- Swinging gearbox arm that carries one drive wheel of a cleaning robot.
- Datum: pivot axis and motor face; x rearward, y up, z outboard.
- Motor: 24.4 diameter, 30.8 long, on the pivot axis inboard of the face; boss 6.4, two M2.5 threads 17 apart.
- Chassis cradle: bore 28.3, at z = -22.7 to -26.2. The box's lid, from z = 12.8, carries the outer pivot. Three 2.2 thread-forming screws hold it, at (-3.9, 14.4), (27.2, -8.9) and (46.3, 23.2), where its ears reach down to z = 10.8.
- Gear axes: (11.9, 10.0) and (29.9, 9.8) on 2 mm pins; wheel axle at (50, 2) in two bronze bushes 4 × 8 × 4. Gears fill z = 1.9 to 12.5; tip diameters 25.6, 29.5 and 34.6.
- Wheel: 70 diameter, middle at z = -10; 16 N upward and up to 16 N sideways at the floor, torque up to 0.8 N m.
- A spring's hook of 0.8 wire pulls 12 N rearward at (-9.1, 33.8), z = 8.5.
- Swing: 30° down, to the end of a slot in the chassis at x = 10.7, y = 28 to 30. A switch lever 16.5 above the pivot, z = -6 to -10, stays pressed for the first 23°.
- Dust and hair; 60,000 a year.

Gear centres, bearings and a constant spring load meet in one part, so it is injection moulded in PA6-GF30, which is stiff and creeps little.

The motor lies on the pivot axis, so I wrap it in a sleeve 26.5 mm long, whose wall tapers from 2 to 1.5 mm. Its outside, 28.0 mm at the cradle, is the inboard pivot bearing, and no separate shaft is needed.

A wall of 1.5 to 1.9 mm follows each gear. The axle's boss reaches 6 mm inboard, into the wheel, which puts the bushes 6.8 mm apart. The inboard one then carries 16 × 12.8 / 6.8 = 30 N from the weight and 16 × 35 / 6.8 = 82 N from the side force.

A lever rises to the spring's peg, about 3 mm thick. The hook pulls 5.7 mm above the lever's face: 12 × 5.7 / 2.9 = 24 MPa. A barb at the tip keeps the hook on. The lever's rear edge flares and has a rib, to land on the chassis as the lower stop.

An arc-shaped cam of radius 16.5 on the sleeve holds the switch's lever in.

CAD program (CadQuery, mm):

```python
"""Left arm case."""

import math
import cadquery as cq

WALL = 2
THIN = 1.6
THIN_COVE = THIN / 2
DRAFT, FINE = 1, 0.6  # degrees: usual, and on tall walls
SHUT = 3  # degrees, on the edges of windows through which the mould's halves shut on each other
AXLE_X = 6
WHEEL_D = 70
PIVOT_X = -44
PIVOT_Z = 33
ARM_DROP = 30
ARM_ROOF = 61
SLEEVE_D = 28
SLEEVE_L = 26.5
LEVER_L = 35
LEVER_LEAN = 15
PEG_D = 3
LEVER_W, LEVER_T, LEVER_RIB_H, LEVER_FOOT = 5.2, 2.8, 5, 19  # a rib along its rear edge is the arm's lower stop
PEG_BARB, PEG_BARB_Z = 1.5, (10, 12)  # keeps the spring's hook on the arm's peg
CAM_R, CAM_ARC = 16.5, (84, 104)  # holds the lift switch's lever in until the wheel has dropped by 20 of its 25
CASE_DEPTH = 12.8
PIN_D = 2
AXLE_D = 4
BUSH_D = 8
BUSH_L = 4
BEARING_OUT = 6
PIN_SEAT = PIN_D - 0.02
PIN_Z = 0.8
LEVELS = [(1.9, 4.6), (4.9, 8.2), (8.5, 12.5)]
STAGES = [(0.5, 12, 50), (0.6, 12, 48), (0.8, 12, 42)]  # module, pinion, wheel: 58.3 to 1 in all
SHIFT = 0.3
MOTOR_LOBE = 13
EAR_D = 7.6
EAR_SINK = 2
LAND_D = 3.6
LAND_H = 0.6
FIRST_PIN_Z = -3.5  # where the first gear's pin starts; it lies between blind seats


def polar(radius, bearing, centre=(0, 0)):
    return centre[0] + radius * math.cos(math.radians(bearing)), centre[1] + radius * math.sin(math.radians(bearing))


def bearing_of(a, b):
    return math.degrees(math.atan2(b[1] - a[1], b[0] - a[0]))


def outline(corners, z, inset=0):
    """A flat wire through corners (x, y) or (x, y, radius), anticlockwise, drawn in by the inset."""
    flat = [cq.Vector(c[0], c[1], z) for c in corners]
    inward = [cq.Vector(a.y - b.y, b.x - a.x, 0).normalized() for a, b in zip(flat, flat[1:] + flat[:1])]
    points = [p + (m + n) * (inset / (1 + m.dot(n))) for p, m, n in zip(flat, inward[-1:] + inward[:-1], inward)]
    wire = cq.Wire.makePolygon(points, close=True)
    for c, p in zip(corners, points):
        if len(c) > 2:
            corner = min(wire.Vertices(), key=lambda v: (v.Center() - p).Length)
            wire = wire.fillet2D(c[2] - inset, [corner])
    return wire


def prism(corners, z0, z1, draft=DRAFT):
    """The outline at z0, extruded to z1; it narrows on the way by the draft."""
    inset = abs(z1 - z0) * math.tan(math.radians(draft))
    return cq.Workplane(obj=cq.Solid.makeLoft([outline(corners, z0), outline(corners, z1, inset)], True))


def post(at, d, z0, z1, draft=DRAFT):
    high = abs(z1 - z0)
    start, way = cq.Vector(*at, z0), cq.Vector(0, 0, z1 - z0)
    return cq.Workplane(obj=cq.Solid.makeCone(d / 2, d / 2 - high * math.tan(math.radians(draft)), high, start, way))


def rod(at, d, z0, z1):
    return cq.Workplane(origin=(*at, z0)).circle(d / 2).extrude(z1 - z0)


def turned(*profile, at=(0, 0)):
    """A profile of (r, z) revolved about an upright axis."""
    return cq.Workplane("XZ").polyline(profile).close().revolve(360, (0, 0, 0), (0, 1, 0)).translate((*at, 0))


def seat(at, z0, z1, d, draft=0):
    """A bore from z0, with its lead-in."""
    return turned((0, z0), (d / 2 + 0.3, z0), (d / 2, z0 + math.copysign(0.5, z1 - z0)),
                  (d / 2 - abs(z1 - z0) * math.tan(math.radians(draft)), z1), (0, z1), at=at)


def pilot(at, z0, z1, d=1.7):
    """The hole in which a screw forms its thread."""
    return seat(at, z0, z1, d + 0.06, FINE)


def rooted(body, at, z, radius):
    """The body, with a fillet round the root of the post that meets a wall's face at z."""
    return body.edges(cq.selectors.NearestToPointSelector((*at, z))).fillet(radius)


def centres(stage):
    return stage[0] * (stage[1] + stage[2]) / 2


def between(a, from_a, b, from_b):
    """The point at these distances from a and b, on the left of the way from a to b."""
    span = math.dist(a, b)
    return polar(from_a, bearing_of(a, b) + math.degrees(math.acos((from_a ** 2 + span ** 2 - from_b ** 2) / (2 * from_a * span))), a)


motor = (0, 0)
first_gear = polar(centres(STAGES[0]), 40)
axle = (AXLE_X - PIVOT_X, WHEEL_D / 2 - PIVOT_Z)
second_gear = between(first_gear, centres(STAGES[1]), axle, centres(STAGES[2]))
axes = [motor, first_gear, second_gear, axle]  # from motor to output

# The case's outer radius round each axis
lobes = [MOTOR_LOBE] + [m * (teeth / 2 + 0.9 - SHIFT) + 0.7 + THIN for m, _, teeth in STAGES]
ears = [polar(lobes[k] + 1.9, bearing, axes[k]) for k, bearing in [(0, 90 + LEVER_LEAN), (2, 262), (3, 100)]]


def gear_case(boss_d, screw_pitch):
    """The gearbox's case: a lobe round each gear, ears for the lid, seats for the motor and the pins."""
    rounds = list(zip(axes, lobes))
    motor_screws = [polar(screw_pitch / 2, bearing_of(motor, first_gear) + turn) for turn in (-90, 90)]

    body = post(motor, 2 * MOTOR_LOBE + 0.4, 0, CASE_DEPTH)
    for at, r in rounds[1:]:
        body = body.union(post(at, 2 * r + 0.4, 0, CASE_DEPTH))
    for at in ears:
        body = body.union(post(at, EAR_D - 2, 0, CASE_DEPTH - EAR_SINK))

    for at, r in rounds:
        body = body.cut(post(at, 2 * (r - THIN + 0.1), CASE_DEPTH, THIN).faces("<Z").edges().fillet(THIN_COVE))
    for at in motor_screws:
        body = body.cut(post(at, 5.4, THIN, THIN + 1, -DRAFT))
    for at in ears:
        body = body.cut(post(at, EAR_D + 0.2, CASE_DEPTH - EAR_SINK, CASE_DEPTH, -DRAFT))

    land = LEVELS[1][0] - 0.2
    body = rooted(body.union(post(second_gear, 5.2, 1, land - LAND_H)), second_gear, THIN, THIN_COVE)
    body = (
        body.union(rod(second_gear, LAND_D, land - LAND_H, land))
        .union(rod(first_gear, LAND_D, 1, LEVELS[0][0] - 0.1))
        .union(post(first_gear, 4.6, 0.5, FIRST_PIN_Z - 1.1))
    )

    body = body.cut(rod(motor, boss_d + 0.1, 0, THIN))
    for at in motor_screws:
        body = body.cut(rod(at, 2.7, 0, THIN))
    for at in ears:
        body = body.cut(pilot(at, CASE_DEPTH - EAR_SINK, 1.5))
    return (
        body.cut(seat(first_gear, LEVELS[0][0] - 0.1, FIRST_PIN_Z, PIN_SEAT))
        .cut(seat(second_gear, land, PIN_Z, PIN_SEAT))
    )


def spring_lever():
    """Its rear edge flares into the case, and lands flat on the end of the chassis's slot when the wheel has dropped."""
    half, lean, r = LEVER_W / 2, math.radians(ARM_DROP - LEVER_LEAN), PEG_D / 2 + 0.05
    knee = (ARM_ROOF + WALL - PIVOT_Z) / math.cos(lean) + half * math.tan(lean)

    def flare(y, inset=0):
        return half - inset + (knee - y) * math.tan(lean), y

    plate = [(-half, MOTOR_LOBE - 0.8), (2, MOTOR_LOBE + 1.2), flare(LEVER_FOOT), flare(knee),
             (half, LEVER_L + half, 2), (-half, LEVER_L + half)]
    edge = [flare(LEVER_FOOT - WALL, WALL), flare(LEVER_FOOT), flare(knee), (half, LEVER_L),
            (half - WALL, LEVER_L), flare(knee, WALL)]
    peg = [(x, y, PEG_D / 2) for x, y in [(-r - PEG_BARB, LEVER_L - r), (r, LEVER_L - r),
                                          (r, LEVER_L + r), (-r - PEG_BARB, LEVER_L + r)]]
    return (
        prism(plate, 0, LEVER_T)
        .union(prism(edge, 0, LEVER_RIB_H))
        .union(prism(peg, 2, PEG_BARB_Z[1], FINE))
    )


def peg_window():
    """The way under the peg's barb, through the lever; it leaves the peg's round front."""
    way = prism([(-6, LEVER_L - 8), (0, LEVER_L - 2), (0, LEVER_L + 5), (-6, LEVER_L + 5)], 0, PEG_BARB_Z[0], SHUT)
    return way.cut(post((0, LEVER_L), PEG_D, 0, PEG_BARB_Z[1], -FINE))


(first, last), foot = CAM_ARC, SLEEVE_D / 2 - 0.6
cam = turned((foot, 0), (CAM_R + 0.07, 0), (CAM_R - 0.04, -12), (foot, -12)).intersect(
    prism([polar(10, first), polar(20, first), polar(20, last), polar(10, last)], 0, -12, 0.5))
sleeve = post(motor, SLEEVE_D + 0.45, 0, -SLEEVE_L, 0.5).cut(
    post(motor, 24.5, 0, -SLEEVE_L, -0.5).faces(">Z").edges().fillet(THIN_COVE))
collar = post(motor, SLEEVE_D + 0.45, 0, THIN - 0.2).cut(rod(motor, 22, 0, 2))
lever = spring_lever().cut(peg_window()).rotate((0, 0, 0), (0, 0, 1), LEVER_LEAN)

case = gear_case(6.4, 17)
case = rooted(case.union(post(axle, BUSH_D + 3.4, 0.5, LEVELS[1][0] - 0.1)), axle, THIN, THIN_COVE)
case = rooted(case.union(post(axle, BUSH_D + 3.4, 0.5, -BEARING_OUT)), axle, 0, THIN_COVE)
case = case.union(sleeve).union(cam).union(collar).union(lever)
case = (
    case.cut(rod(axle, AXLE_D + 1.4, -BEARING_OUT, 6))
    .cut(seat(axle, -BEARING_OUT, BUSH_L - BEARING_OUT, BUSH_D - 0.06))
    .cut(seat(axle, LEVELS[1][0] - 0.1, LEVELS[1][0] - 0.1 - BUSH_L, BUSH_D - 0.06))
)

result = case
```
